A 125 A circuit breaker is switched by a handle carried on a live steel lever, and the handle must keep fingers away from that lever. Taking the lever's pivot as datum, its bridge is a 1.2 mm plate with its top at 31.2 mm, from 4.2 mm on the load side to 6.5 mm on the line side; spring hooks pass through it 6.45 mm either side of centre. The cover's inside is a cylinder of 35.3 mm radius with a slot 15.6 mm wide, and arc grooves about 9.2 to 10.7 mm either side of centre run out to 38.3 mm. The lever swings from 25.5° toward the line end to 10.5° the other way. An arc chamber rises 10 mm above the pivot's level, from 26 mm on the line side. The tip may reach 59 mm and must survive 80 N; 200,000 are needed a year.

It has to insulate, resist flame and take 80 N at its tip, so it is injection moulded in PA6-GF30 V0.

A socket drops over the bridge with 0.1 mm of play at each edge. It is 10.5 mm wide, to sit between the spring hooks, and the cover keeps it down, so it needs no screw or snap.

The skirt is a 2 mm shell of 35 mm outside radius and 17.2 mm width, which laps the slot by 0.8 mm on each side. It is long enough to cover the slot at both ends of the swing. Wings carry ribs 1.1 mm thick and 3 mm high that run in the cover's grooves, so the way from finger to lever is a labyrinth.

The grip is 14.2 mm wide and tapers to a rounded tip at 57 mm. Its core leaves walls of about 2 mm at the root, which avoids sinks. Bending there is 80 N × 22 mm / 190 mm³ = 9 MPa.

The model, in build123d:

```python
"""Handle."""

from math import atan2, cos, degrees, dist, radians, sin, tan
from build123d import *

DRAFT = 0.5
SIDES = (-1, 1)
PLAY = 0.1
SPRING_X = 6.45
ANCHOR = (-3, 29.5)
BRIDGE = 31.2
BRIDGE_Y = (-4.2, 6.5)
SKIRT_R, SKIRT_T, SKIRT_W, SKIRT_ENDS = 35, 2, 8.6, ((-25.3, 23), (24.5, 23.5))
WING, WING_L, RIB_T, RIB_H = 10.5, 12.5, 1.1, 3
GRIP_W, GRIP_ROOT, GRIP_TIP, GRIP_R = 7.1, 4.8, 3.4, 57
CUT = Mode.SUBTRACT


def turned(p, angle, about=(0, 0)):
    y, z, a = p[0] - about[0], p[1] - about[1], radians(angle)
    return about[0] + y * cos(a) - z * sin(a), about[1] + y * sin(a) + z * cos(a)


def step(p, length, angle):
    return turned((p[0] + length, p[1]), angle, p)


def heading(a, b):
    return degrees(atan2(b[1] - a[1], b[0] - a[0]))


def outline(corners):
    """A face from its corners; a third number rounds that corner."""
    ends = []
    for a, b, c in zip(corners[-1:] + corners, corners, corners[1:] + corners):
        turn = (heading(b, c) - heading(a, b) + 180) % 360 - 180
        lead = b[2] * abs(tan(radians(turn / 2))) if b[2:] else 0
        ends.append((step(b, lead, heading(b, a)), step(b, lead, heading(b, c)), step((0, 0), 1, heading(a, b))))
    with BuildSketch() as sketch:
        with BuildLine():
            for (start, end, way), following in zip(ends, ends[1:] + ends):
                if dist(start, end) > 1e-6:
                    TangentArc(start, end, tangent=way)
                if dist(end, following[0]) > 1e-6:
                    Line(end, following[0])
        make_face()
    return sketch.face()


def rect(x0, x1, y0, y1, r=0):
    (x0, x1), (y0, y1) = sorted((x0, x1)), sorted((y0, y1))
    return outline([(x0, y0, r), (x1, y0, r), (x1, y1, r), (x0, y1, r)])


def disc(d, centre=(0, 0)):
    with BuildSketch() as sketch, Locations(centre):
        Circle(d / 2)
    return sketch.face()


def both_halves(corners):
    return corners + [(-x, *rest) for x, *rest in reversed(corners) if x]


def prism(face, z0, z1, mode=Mode.ADD, draft=DRAFT):
    """Extrudes a plan from z0 to z1, narrowing by the draft."""
    solid = extrude(face, abs(z1 - z0), taper=draft, mode=Mode.PRIVATE)
    add(Pos(Z=z0) * (solid if z1 > z0 else solid.mirror(Plane.XY)), mode=mode)


def across(face, x0, x1, mode=Mode.ADD):
    """Extrudes a (y, z) outline from x0 to x1."""
    add(extrude(Plane.YZ.offset(x0) * face, x1 - x0, mode=Mode.PRIVATE), mode=mode)


def grip_room():
    """The core of the grip."""
    with BuildPart() as room:
        prism(rect(2 - GRIP_W, GRIP_W - 2, -2.7, 2.7, 1.6), BRIDGE, GRIP_R - 3, draft=3)
    return room.part


with BuildPart() as grip:
    prism(rect(-GRIP_W, GRIP_W, -6, 6), SKIRT_R - 1.5, GRIP_R + 1)
    across(outline(both_halves([(GRIP_ROOT, SKIRT_R - 1.5), (GRIP_TIP, GRIP_R, 2.8)])), -10, 10, Mode.INTERSECT)
    fillet([e for e in grip.edges() if abs(e.center().X) > 5 and e.center().Z > SKIRT_R], 0.7)
(y0, z0), (y1, z1) = SKIRT_ENDS
with BuildPart() as skirt:
    prism(rect(-SKIRT_W, SKIRT_W, y0, y1), z0, GRIP_R, draft=0)
    prism(rect(-WING, WING, 0, y1), z0, z1, CUT, 0)  # ends above the arc chute
    across(disc(2 * SKIRT_R), -WING, WING, Mode.INTERSECT)
with BuildPart() as handle:
    prism(rect(-WING, WING, -WING_L, WING_L), 30, GRIP_R)  # ribbed wings make a labyrinth between the live lever and a finger
    across(disc(2 * (SKIRT_R + RIB_H)), -WING, WING, Mode.INTERSECT)
    with BuildPart(mode=CUT):
        prism(rect(RIB_T - WING, WING - RIB_T, y0, y1), SKIRT_R + RIB_H + 1, 30)
        across(disc(2 * SKIRT_R), -WING, WING, CUT)
    add(skirt.part)
    across(disc(2 * (SKIRT_R - SKIRT_T)), -WING, WING, CUT)
    # The socket sits on the lever's bridge, between the springs' hooks, and the cover keeps it there
    jaw = [(PLAY, BRIDGE), (PLAY, BRIDGE - 2), (0.5, BRIDGE - 2.6), (1.8, BRIDGE - 2.6), (2.1, SKIRT_R - 1.5)]
    socket = [(BRIDGE_Y[1] + y, z) for y, z in jaw] + [(BRIDGE_Y[0] - y, z) for y, z in jaw[::-1]]
    across(outline(socket + both_halves([(-2.8, BRIDGE), (-2.7, SKIRT_R - 1.8)])), 1.2 - SPRING_X, SPRING_X - 1.2)
    for s in SIDES:
        across(disc(7.4, ANCHOR), s * (SPRING_X - 1.2), s * (SPRING_X + 1.2), CUT)
    add(grip.part)
    add(grip_room(), mode=CUT)

result = handle.part
```
